- Turns the light pull of a winch into a strong pull on a crank string, in a flat cavity.
- Datum: the pivot axis and the middle line. A brass bush 7 mm outside and 9 mm long is glued into it and turns on a fixed steel post, in a slot 10.4 mm high with a 0.5 mm washer above and below.
- It swings from 29° on one side of the slot's centre to 38° on the other. The slot is 44 mm wide and 20 mm deep.
- Winch string: 1 mm twine, tied 103 mm from the pivot, 8 N in lifting, about 17 N in a catch.
- Crank string: held by a staple of 1.6 mm wire, its two legs 26 and 31 mm along the short end and 4 mm off the middle line. 35 N in lifting, up to 80 N in a catch.
- A steel plate, 0.8 mm thick and 13 mm wide, is glued across the top with its middle 89.5 mm along the long end. A spring pulls with 4.4 N on a hole in it, 86.5 mm along and 9 mm to the side away from the staple, and its hook dips into the top of the lever there.
- The long end has a swept radius of 111 mm, and rests in a square corner of the cavity.
- One a year.

Width comes from the slot. At 38° a bar 18 mm wide takes 18/cos 38° + 20 x tan 38° = 38.5 mm of the 44. Thickness is 9 mm, the length of the bush, which leaves 0.2 mm between the bar and each washer.

The worst load is the catch: 80 N at 28.8 mm, or 2.3 N m. Through the 7 mm pivot hole the section modulus is 457 mm³, so the stress is 5 MPa. MDF is enough, and it is routed in one setting from board.

The short end stops at 36 mm, which keeps both staple legs 5 mm from the nearest edges. Their holes are 1.7 mm wide and 8 mm deep. The long end needs wood beyond the 2 mm string hole, so I cut it to a rounded point that fits the corner and stays inside the 111 mm sweep. A round notch, 3 mm in radius and depth, gives the spring's hook room.

CAD program (build123d, mm):

```python
"""Lever."""

from build123d import *

STAPLE_R = 2.5
STAPLE_HOLE = 1.7
STAPLE_SUNK = 8
LEVER_W, LEVER_T, LEVER_SHORT, LEVER_LONG, LEVER_BEVEL = 18, 9, 36, 109, 0.6
LEVER_SHOULDERS = (103, 96.5)  # the point fits the corner of the cavity
LEVER_STAPLE = (4, 28.5)  # on top of the corner, with each leg 5 from the edges
DRIVE_HOLE, TIE_D = (0, -103), 2
CLIP_AT = 89.5
CLIP_HOLE = (-9, 3)
HOOK_AT = (CLIP_HOLE[0], CLIP_HOLE[1] - CLIP_AT)
HOOK_ROOM_R = 3  # notch in the lever under the hook
LEVER_BUSH_D = 7


def outline(*shapes):
    """A sketch of one or more polygons."""
    with BuildSketch() as sketch:
        for points in shapes:
            with BuildLine():
                left_handed = sum(a[0] * b[1] - a[1] * b[0] for a, b in zip(points, points[1:] + points[:1])) < 0
                Polyline(*(points[::-1] if left_handed else points), close=True)
            make_face()
    return sketch.sketch


def staple_holes(at, z):
    return [(at[0], at[1] + side * STAPLE_R, z) for side in (-1, 1)]


half = LEVER_W / 2
with BuildPart() as lever:
    with BuildSketch() as plan:
        add(outline([(-half, LEVER_SHORT), (-half, -LEVER_SHOULDERS[0]), (1, -LEVER_LONG), (half, -LEVER_SHOULDERS[1]), (half, LEVER_SHORT)]))
        fillet(plan.vertices().group_by(Axis.Y)[0], 3)
    extrude(amount=LEVER_T)
    chamfer(lever.faces().sort_by(Axis.Z)[-1].edges(), LEVER_BEVEL)
    with Locations((*HOOK_AT, LEVER_T)):
        Hole(HOOK_ROOM_R, HOOK_ROOM_R)
    Hole(LEVER_BUSH_D / 2)
    with Locations(DRIVE_HOLE):
        Hole(TIE_D / 2)
    with Locations(*staple_holes(LEVER_STAPLE, LEVER_T)):
        Hole(STAPLE_HOLE / 2, STAPLE_SUNK)

result = lever.part
```
